- Needed: 120 a year, one for each side of a robot's outer arm.
- It is the seat of a standard hose clamp, and holds a 30 mm high-pressure hose off the arm's side.
- Datum: centre of the clamp's foot, x across the hose, y along it.
- Clamp (DIN 3015-1): foot 59 × 30. Two M6 screws at x = ±20, y = 0 reach 10 mm below the foot.
- The arm's side is a flat, painted steel plate 8 mm thick, which must not be pierced.
- The hose hangs in a loop that flexes as the arm folds. Allow 200 N of pull in any direction.
- Dust, spray and knocks.

Since the arm's plate may not be pierced, the threads have to be in the cleat. The screws reach 10 mm down. Plate of 15.88 mm takes that length and leaves nearly 6 mm under their tips, so they can't bottom on the arm.

The outline is 70 × 36, which is 5.5 mm and 3 mm more than the clamp's foot on each side. The foot is fully supported and the edges stay free for a weld to the arm. A 200 N pull is small for a weld round such a block.

S355 is laser-cut with corners of 4 radius, then drilled and tapped M6 right through at 40 mm spacing. The block is the same either way round and on both sides of the arm.

The part in FreeCAD (millimetres):

```python
"""Hose cleat. Its back lies on the arm's side at z = 0; the clamp's foot, the brief's datum, is centred on the face at z = 15.88."""

import math
import FreeCAD as App
import Part
from FreeCAD import Vector

T16 = 15.88


def circle_of(across, count):
    angles = [2 * math.pi * k / count for k in range(count)]
    return [Vector(across / 2 * math.cos(a), across / 2 * math.sin(a), 0) for a in angles]


def holes(d, *spots):
    return [Part.makeCylinder(d / 2, T16, spot) for spot in spots]


CLAMPS = {25: (50, 36, 33), 30: (59, 42, 40), 76: (121, 93, 94)}

cleat = Part.makeBox(70, 36, T16, Vector(-35, -18, 0))
corners = [e for e in cleat.Edges if e.BoundBox.ZLength > T16 / 2]
cleat = cleat.makeFillet(4, corners)
cleat = cleat.cut(holes(6, *circle_of(CLAMPS[30][2], 2)))

result = cleat
Part.show(result)
```
